Under each foot of a cargo drone, a long skid tube runs through two upright plates. This part sits on the skid between them.
- Skid: 16 mm outside, with a 3.4 mm cross hole midway between the plates.
- Plates: inner faces 48 mm apart, with 16.3 mm holes for the skid. The part must hold that distance.
- Two rubber landing rings, 14 mm wide with a 19.2 mm bore, stretch over it. They are centred 14 mm either side of the middle and must not slip.
- A 3 g landing puts about 470 N on the two rings.
- The skid must not slide through the foot.
- Mud, stones and wet grass. 60 a year.

The rings set the outside diameter. At 20 mm they stretch by 0.8 mm and grip by themselves, so no grooves are needed. A 16.2 mm bore slides over the skid with 0.2 mm of play and leaves a 1.9 mm wall.

The length is 48 mm, the distance between the plates, so the ends serve as spacer faces. They reach past the plates' 16.3 mm holes and can't pull through.

One 3.4 mm cross hole at mid-length lines up with the skid's. An M3 bolt there ties the two together, so the skid can't slide out of the foot. Its head and nut fit in the 14 mm left free between the rings.

It is a plain ring, so it is turned from 6061 bar, cross-drilled in a jig and anodised against wet ground. Chamfers of 0.5 mm on the outer edges help the rings on, and one in the bore leads in the skid.

CAD program (FreeCAD, mm):

```python
"""Skid sleeve."""

import FreeCAD as App
import Part
from FreeCAD import Vector

M3_CLEAR = 3.4
LEAD_IN = 0.5
FOOT_GAP = 48
SKID_SLEEVE_D = 20
SKID_BORE = 16.2
XZ = App.Placement(Vector(0, 0, 0), App.Rotation(Vector(1, 0, 0), 90))


def holes(shape, points, d, plane=App.Placement(), length=400):
    """Through holes, square to the plane."""
    for x, y in points:
        tool = Part.makeCylinder(d / 2, length, Vector(x, y, -length / 2))
        shape = shape.cut(tool.transformed(plane.toMatrix()))
    return shape


def bore(shape, plane, d, depth, lead_in=LEAD_IN):
    """A flat-bottomed bore into the face that the plane lies on, with its lead-in chamfer."""
    hole = Part.makeCylinder(d / 2, depth, Vector(0, 0, -depth))
    cone = Part.makeCone(d / 2, d / 2 + lead_in, lead_in, Vector(0, 0, -lead_in))
    for tool in (hole, cone):
        shape = shape.cut(tool.transformed(plane.toMatrix()))
    return shape


def skid_ring(d, length):
    ring = Part.makeCylinder(d / 2, length)
    ring = ring.makeChamfer(LEAD_IN, [e for e in ring.Edges if isinstance(e.Curve, Part.Circle)])
    top = App.Placement(Vector(0, 0, length), App.Rotation())
    return bore(ring, top, SKID_BORE, length)


part = skid_ring(SKID_SLEEVE_D, FOOT_GAP)
part = holes(part, [(0, FOOT_GAP / 2)], M3_CLEAR, XZ)

result = part.removeSplitter()
Part.show(result)
```
